An air relief valve on top of a control head needs a cover that holds its spring, guides its poppet and lets the air out. Heights are measured from the head's shoulder, on the valve's axis.

1. Head: shoulder 36 mm across, then a male M30 x 1.5 thread from 2.5 to 11 mm. The valve seat is at 14 mm.
2. Poppet, shut: 19.6 mm in diameter from 14.8 to 26.8 mm, then an 11 mm stem up to 43.8 mm. It must lift 3 mm and then be stopped.
3. Spring: 14 mm outside, standing on the poppet's shoulder. It needs its upper seat at 47 mm, where it presses with 4.5 N.
4. Air reaches the seat through a 6 mm passage. The outlet must not throttle it.
5. Shop air, splashes of cleaner, knocks.
6. 3,000 a year.

Everything here is concentric, so the cap is turned from free-cutting steel bar, 42 mm in diameter, and zinc plated against splashes.

Three bores do the work. The M30 x 1.5 thread runs 15 mm deep, past the end of the head's thread, so the cap seats on the shoulder. That fixes the spring's length without adjustment. Next comes a 28.5 mm chamber up to 21 mm, which gives the escaping air room around the poppet.

Above it a 20 mm bore guides the poppet with 0.2 mm of play all round. It ends at 47 mm, where the spring seats. The stem meets the same face after about 3 mm of lift. The end wall is 4 mm thick.

Three 5 mm vents are drilled at 18 mm, into the chamber, at 30 degree steps. Together they open 3 x 19.6 = 59 mm², twice the 28 mm² of the air passage.

The model, in OpenSCAD:

```openscad
// Relief cap.

$fn = 96;
eps = 0.01;

M30F = [30, 1.5];
CAP = [[41, 0], [42, 0.5], [42, 50], [40, 51]];
CAP_THREAD = 15;
CAP_ROOM = 21;
CAP_CORE = 28.5;
CAP_BORE = 20;
CAP_DEEP = 47;
VENT_D = 5;
VENT_Z = 18;
VENT_ANGLES = [30, 60, 90];

// A solid of revolution about z, from an outline of [diameter, z] points.
module turned(outside) {
    rotate_extrude()
        polygon(concat(
            [[0, outside[0][1]]],
            [for (p = outside) [p[0] / 2, p[1]]],
            [[0, outside[len(outside) - 1][1]]]
        ));
}

module rod(d, z0, z1) {
    translate([0, 0, z0])
        cylinder(d = d, h = z1 - z0);
}

module cap() {
    difference() {
        turned(CAP);
        rod(M30F[0], -eps, CAP_THREAD);
        rod(CAP_CORE, -eps, CAP_ROOM);
        rod(CAP_BORE, -eps, CAP_DEEP);
        for (a = VENT_ANGLES)
            rotate([0, 0, a])
                translate([0, 0, VENT_Z])
                    rotate([0, 90, 0])
                        cylinder(d = VENT_D, h = 30);
    }
}

cap();
```
